This is the back and sides of a robot's lower mast. Heights are from the floor, depths from the mast's centreline.

It stands on a steel foot plate, top at 280. A steel front sheet closes it up to 740, its face 21.4 mm forward. From 740 to 814 the steel neck of a screen pod joins its front edges. From 817 upward an aluminium tube, 144 × 44 mm inside, slides down over it, held each side by three M6 screws at heights of 826, 874 and 922, 12 mm forward of centre. Under the screws a steel shim fills the gap on each side; it is 0.3, 0.5 or 0.8 mm thick, as the gap asks. There is no reaching inside once the tube is on. Up to a dozen cables run down the middle, and some enter from the pod at the front.

The empty robot tips when pushed with 135 N at 1450. A full load of 100 kg on the deck, 0.32 m behind the front castors, adds 981 N × 0.32 m / 1.45 m = 216 N, so design for 350 N. We make 200 a year.

Cables enter from the front and other pieces are welded there, so this is a channel open to the front, folded from one 2 mm steel sheet. S235 welds readily to the foot, front sheet and neck.

It is 143 mm wide and 42.8 deep, which leaves 0.5 mm each side and 0.6 behind inside the upper tube. It runs from 280 to 938 mm, so the two overlap by 121 mm. Above 814 the front edge steps back 1 mm, and the last 10 mm taper back by 4 so that the tube finds its way on.

Six 8.7 mm holes take M6 clinch nuts, since no spanner reaches inside. The section through the lowest pair is the weakest: 350 N × 0.624 m = 218 N m on about 1190 mm³ gives 184 MPa, against 235. The nuts' holes are drilled after folding, so that both sides line up.

The model, in CadQuery:

```python
"""Column. The mast's back and sides in one channel.

z is the height from the floor. y is measured from the robot's drive axle, with the front at -y; the mast's centreline stands at y = -319.
"""

import cadquery as cq

CLINCH = {3: (4.2, 6.3, 1.5), 4: (5.4, 7.9, 2), 6: (8.7, 11, 4)}  # self-clinching nuts: shank, body and its height
SHEET, BEND_R = 2, 2  # all folded pieces
TOP_Z = 272
MAST_Y = -319
UPPER_W = 148
UPPER_D = 48
SLEEVE_PLAY = 0.5
SLEEVE_ROOM = 0.6
COLUMN_W, COLUMN_D = UPPER_W - 2 * (SHEET + SLEEVE_PLAY), UPPER_D - 2 * (SHEET + SLEEVE_ROOM)
COLUMN_FRONT, COLUMN_BACK = MAST_Y - COLUMN_D / 2, MAST_Y + COLUMN_D / 2
COLUMN_TOP, COLUMN_LEAD_IN = 938, (4, 10)  # inside the upper mast
NECK_Z = 814
SLEEVE_SCREWS = [(-331, 826 + k * 48) for k in range(3)]
FOOT_T = 8

FOOT_TOP = TOP_Z + FOOT_T

half, edge, (back, down) = COLUMN_W / 2, COLUMN_FRONT + 1, COLUMN_LEAD_IN

# the side's outline across the full width, with the outer bends
column = (
    cq.Workplane("YZ")
    .polyline([
        (COLUMN_BACK, FOOT_TOP),
        (COLUMN_BACK, COLUMN_TOP),
        (edge + back, COLUMN_TOP),
        (edge, COLUMN_TOP - down),
        (edge, NECK_Z),
        (COLUMN_FRONT, NECK_Z),
        (COLUMN_FRONT, FOOT_TOP),
    ])
    .close()
    .extrude(half, both=True)
    .edges("|Z and >Y")
    .fillet(BEND_R + SHEET)
)

# the channel's inside, open to the front
inside = (
    cq.Workplane("XY", origin=(0, COLUMN_FRONT - SHEET, 0))
    .box(COLUMN_W - 2 * SHEET, COLUMN_D, COLUMN_TOP, centered=(True, False, False))
    .edges("|Z and >Y")
    .fillet(BEND_R)
)

# clinch nut holes through both sides
screws = (
    cq.Workplane("YZ")
    .pushPoints(SLEEVE_SCREWS)
    .circle(CLINCH[6][0] / 2)
    .extrude(COLUMN_W, both=True)
)

result = column.cut(inside).cut(screws)
```
